One removable unit must hold the camera, compass and leak probe at the bow of an electronics tray, and come off forwards by hand to free the battery.

Datum: tube axis and the tray's front edge, in mm.

- Tray: 2.5 thick, top on the axis. Two prongs, 13 wide at x ±25, reach 24.5 ahead, with slots open forwards for M3 x 8 thumb screws 18.5 ahead.
- Camera board: 32 square, centred on the axis, back face 11.5 ahead, 2.2 screws on 28 x 28. Its socket, 10 x 4, stands 3.5 out of the back, 10 above the axis.
- Compass: 20 x 14, same plane, 27 below, 2.2 screws 14 apart.
- Probe: 14 x 6 x 3, M2.5, within 2 of the tube's floor; bore 101.6.
- The battery begins 7 behind the edge; its underside is 41 below the axis.
- From 1 ahead, stay within 37 of the axis, clear of the tube's bow flange. Tube and flange are drawn off forwards before the unit.
- Screw tips stand 0.1 below the tray at x ±24.5, 2.5 behind.
- The unit carries the tray's nose, 7 N, on the tube.
- 200 a year.

The camera and compass stand in one plane, the probe in another and the tray across both, yet all that the unit carries must leave together. Printing in PA12 makes them one piece at 200 a year without tooling.

A 36 mm square upright stands between the prongs and holds the camera on 4 mm bosses. A tongue below it takes the compass. The foot runs under the tray, with a toe beneath each prong and a 9 mm boss for a threaded insert. Slackening two thumb screws frees the slots, and the unit slides forward.

Behind the upright, a half ring of 50.2 mm radius rests on the tube and holds the probe 0.7 mm above the floor. It ends 6 mm behind the tray's edge, 1 mm short of the battery. The probe, screwed to its back, passes 2.5 mm under the battery. An 8 x 3 mm spoke carries the tray's nose: 7 / 24 = 0.3 MPa. A web ties it to the tongue.

Two grooves clear the screw tips, and a chamfered heel leads the foot under the prongs.

The part in CadQuery (millimetres):

```python
"""Camera bracket. An angle under the tray's nose, with a tongue for the compass and the tray's bow leg; it slides off forward to let the battery out.
z points forward from the back of its upright, 4.5 ahead of the tray's front edge, and y up from the tube's axis.
Constants named Y or YS are places along the vehicle, counted aft, where the tray's front edge is at -141.5; those named Z are heights from the axis."""

import cadquery as cq

INSERT_D = 4
ST22_PILOT = 1.8
TRAY_T = 2.5
PRONG_WIDTH = 13
LEG_YS = (-137, 104)
LEG_T = 3
LEG_R = 50.2
LEG_INNER_R = 43.5
COMPUTER_Y = -100
COMPUTER_HOLES = [(x, y) for y in (-39, 19) for x in (-24.5, 24.5)]  # credit-card computer: M2.5 on 58 x 49
BOARD_HOLE_D = 2.7
CAMERA_PITCH = 28
CAMERA_Y = -153
BRACKET_T, BRACKET_WIDTH, BRACKET_BOSS, BRACKET_SCREW_X, BRACKET_SCREW_Y = 3, 36, 4, 25, -160
INSERT_BOSS_D, INSERT_BOSS, LEAD_WAY, LEAD_WAY_X, TIP_GROOVE = 9, 7, (10, 5), 11, (4, 1)  # in the bracket's foot
SPOKE_WIDTH, SPOKE_WEB, HEEL_LEAD = 8, 2, 0.8  # of the bow leg; its chamfer leads it under the prongs
TONGUE_WIDTH, TONGUE_Z = 20, -34
COMPASS_Z = -27
COMPASS_PITCH = 14
PROBE_Z = -46.5
COMPUTER_SCREWS = [(x, COMPUTER_Y + y) for x, y in COMPUTER_HOLES]
BRACKET_SCREWS = [(x, BRACKET_SCREW_Y) for x in (-BRACKET_SCREW_X, BRACKET_SCREW_X)]
CAMERA_SCREWS = [(x, y) for y in (-CAMERA_PITCH / 2, CAMERA_PITCH / 2) for x in (-CAMERA_PITCH / 2, CAMERA_PITCH / 2)]
COMPASS_SCREWS = [(x, COMPASS_Z) for x in (-COMPASS_PITCH / 2, COMPASS_PITCH / 2)]
BRACKET_Y = CAMERA_Y + BRACKET_BOSS + BRACKET_T

heel, toe = BRACKET_Y - LEG_YS[0] - LEG_T / 2, BRACKET_Y - BRACKET_SCREW_Y
under_tray, inserts = cq.Workplane("XZ", origin=(0, -TRAY_T, 0)), [(x, toe) for x, _ in BRACKET_SCREWS]
on_low_side = (True, False, False)

tongue = (
    cq.Workplane("XY", origin=(0, TONGUE_Z, 0))
    .box(TONGUE_WIDTH, -TONGUE_Z, BRACKET_T, centered=on_low_side)
    .edges("|Z")
    .fillet(4)
)
window = cq.Workplane("XY", origin=(0, 10, 0)).box(14, 9, 3 * BRACKET_T).edges("|Z").fillet(2)
upright = (
    cq.Workplane("XY")
    .box(BRACKET_WIDTH, BRACKET_WIDTH, BRACKET_T, centered=(True, True, False))
    .edges("|Z")
    .fillet(4)
    .union(tongue)
    .cut(window)
)

# the leg: a half ring, a bar across it on which the tray lies, and a spoke that a web ties to the tongue
upper_half = cq.Workplane("XY", origin=(0, -TRAY_T, heel)).box(3 * LEG_R, 2 * LEG_R, LEG_T, centered=on_low_side)
bar = cq.Workplane("XY", origin=(0, -TRAY_T - BRACKET_T, heel)).box(
    LEG_R + LEG_INNER_R, BRACKET_T, LEG_T, centered=on_low_side
)
spoke = cq.Workplane("XY", origin=(0, -TRAY_T - LEG_INNER_R, heel)).box(
    SPOKE_WIDTH, LEG_INNER_R, LEG_T, centered=on_low_side
)
leg = (
    cq.Workplane("XY", origin=(0, 0, heel))
    .circle(LEG_R)
    .circle(LEG_INNER_R)
    .extrude(LEG_T)
    .cut(upper_half)
    .union(bar)
    .union(spoke)
    .pushPoints([(0, PROBE_Z)])
    .circle(BOARD_HOLE_D / 2)
    .cutThruAll()
)
web = cq.Workplane("XY", origin=(0, TONGUE_Z, heel)).box(
    SPOKE_WEB, -TONGUE_Z - TRAY_T, -heel, centered=on_low_side
)

# the foot, with a toe under each prong and a way for the leads of compass and probe
toe_inner, toe_outer = BRACKET_SCREW_X - PRONG_WIDTH / 2, BRACKET_SCREW_X + PRONG_WIDTH / 2
lead_way = (
    under_tray.moveTo(LEAD_WAY_X, -LEAD_WAY[1] / 2)
    .rect(*LEAD_WAY)
    .extrude(BRACKET_T)
    .edges("|Y")
    .fillet(1.5)
)
foot = (
    under_tray.moveTo(0, heel)
    .lineTo(toe_outer, heel)
    .lineTo(toe_outer, toe)
    .threePointArc((BRACKET_SCREW_X, toe + PRONG_WIDTH / 2), (toe_inner, toe))
    .lineTo(toe_inner, BRACKET_T)
    .lineTo(0, BRACKET_T)
    .mirrorY()
    .extrude(BRACKET_T)
    .cut(lead_way)
    .pushPoints(inserts)
    .circle(INSERT_BOSS_D / 2)
    .extrude(INSERT_BOSS)
    .pushPoints(inserts)
    .circle(INSERT_D / 2)
    .cutThruAll()
)

bracket = upright.union(leg).union(web).union(foot)
bracket = bracket.edges("<Z").edges(">Y").chamfer(HEEL_LEAD)

# two grooves pass the tips of the computer's front screws
for x, y in COMPUTER_SCREWS[:2]:
    groove_end = BRACKET_Y - y + TIP_GROOVE[0] / 2
    bracket = bracket.cut(
        cq.Workplane("XY", origin=(x, -TRAY_T - TIP_GROOVE[1], groove_end + heel)).box(
            *TIP_GROOVE, -heel, centered=on_low_side
        )
    )

bosses = (
    cq.Workplane("XY")
    .pushPoints(CAMERA_SCREWS + COMPASS_SCREWS)
    .circle(2.8)
    .extrude(BRACKET_T + BRACKET_BOSS)
)
result = (
    bracket.union(bosses)
    .pushPoints(CAMERA_SCREWS + COMPASS_SCREWS)
    .circle(ST22_PILOT / 2)
    .cutThruAll()
)
```
